A robot arm's base collar needs a foot that ties it to the plate below. From the foot's centre and underside, that plate has M6 threads at ±52, ±52 mm. The collar's four legs, between 108 and 124 mm in diameter, stand 8 mm up, with M4 threads 10 mm deep on a 58 mm radius, 5° to each side of every diagonal. A drive 96 mm across passes down the middle to 1 mm below the underside, and its two plugs, 19 mm wide and 10.2 mm high, point outward at 248° and 292° with their axes 9.15 mm up. The joint sees up to 180 Nm of tipping and 92 Nm of twist. The yearly need is 100.

With only 8 mm between plate and collar, this is a flat part: a 125 mm square of 6061-T6 with 12 mm corners, milled, with a 106 mm bore that leaves 5 mm round the drive.

The collar is screwed on from below, so the eight M4 heads sink 4.2 mm into the underside, which must lie flat on the plate. That leaves 3.8 mm under each head. At 5 kN a screw and a friction of 0.15 they hold 8 × 5 × 0.15 × 58 = 348 Nm against the 92 Nm of twist.

The four M6 screws go in from above, outside the legs, where a key reaches them.

The plugs reach down to 4.05 mm above the underside, lower than the foot's top. Two notches, 21 mm wide and 4.5 mm deep, let them through with about 0.5 mm below and 1 mm at each side.

CAD program (build123d, mm):

```python
"""Foot."""

import math
from build123d import *

CLEAR = {3: 3.4, 4: 4.5, 5: 5.5, 6: 6.6}
COUNTERBORE = {3: (6, 3.2), 4: (7.5, 4.2), 6: (11, 8.2)}
SOCKET_ANGLES = (202, 158)
FOOT = 125
FOOT_THICKNESS = 8
FOOT_CORNER = 12
FOOT_BORE = 106
FOOT_BOLTS = 52
FOOT_NOTCH = (21, 4.5)  # under each plug of the base: width, depth
LEG_RADIUS = 58
LEG_ANGLES = [a + side for a in range(45, 360, 90) for side in (-5, 5)]


def polar(radius, angle):
    return radius * math.cos(math.radians(angle)), radius * math.sin(math.radians(angle))


def ring(radius, angles):
    return [polar(radius, a) for a in angles]


def drill(points, d, start, end, plane=Plane.XY):
    """Round holes along the plane's normal, between two heights."""
    with Locations(*[plane.location * Pos(x, y, (start + end) / 2) for x, y in points]):
        Cylinder(d / 2, abs(end - start), mode=Mode.SUBTRACT)


def counterbore(points, d, start, end, plane=Plane.XY):
    """Clearance holes for cap screws whose heads sink in at start."""
    across, deep = COUNTERBORE[d]
    drill(points, CLEAR[d], start, end, plane)
    drill(points, across, start, start + math.copysign(deep, end - start), plane)


def square(half):
    return [(x, y) for x in (-half, half) for y in (-half, half)]


with BuildPart() as part:
    with BuildSketch():
        RectangleRounded(FOOT, FOOT, FOOT_CORNER)
        Circle(FOOT_BORE / 2, mode=Mode.SUBTRACT)
    extrude(amount=FOOT_THICKNESS)
    with BuildSketch(Plane.XY.offset(FOOT_THICKNESS)):
        for angle in SOCKET_ANGLES:
            Rectangle(FOOT, FOOT_NOTCH[0], rotation=angle + 90, align=(Align.MIN, Align.CENTER))
    extrude(amount=-FOOT_NOTCH[1], mode=Mode.SUBTRACT)
    drill(square(FOOT_BOLTS), CLEAR[6], 0, FOOT_THICKNESS)
    counterbore(ring(LEG_RADIUS, LEG_ANGLES), 4, 0, FOOT_THICKNESS)

result = part.part
```
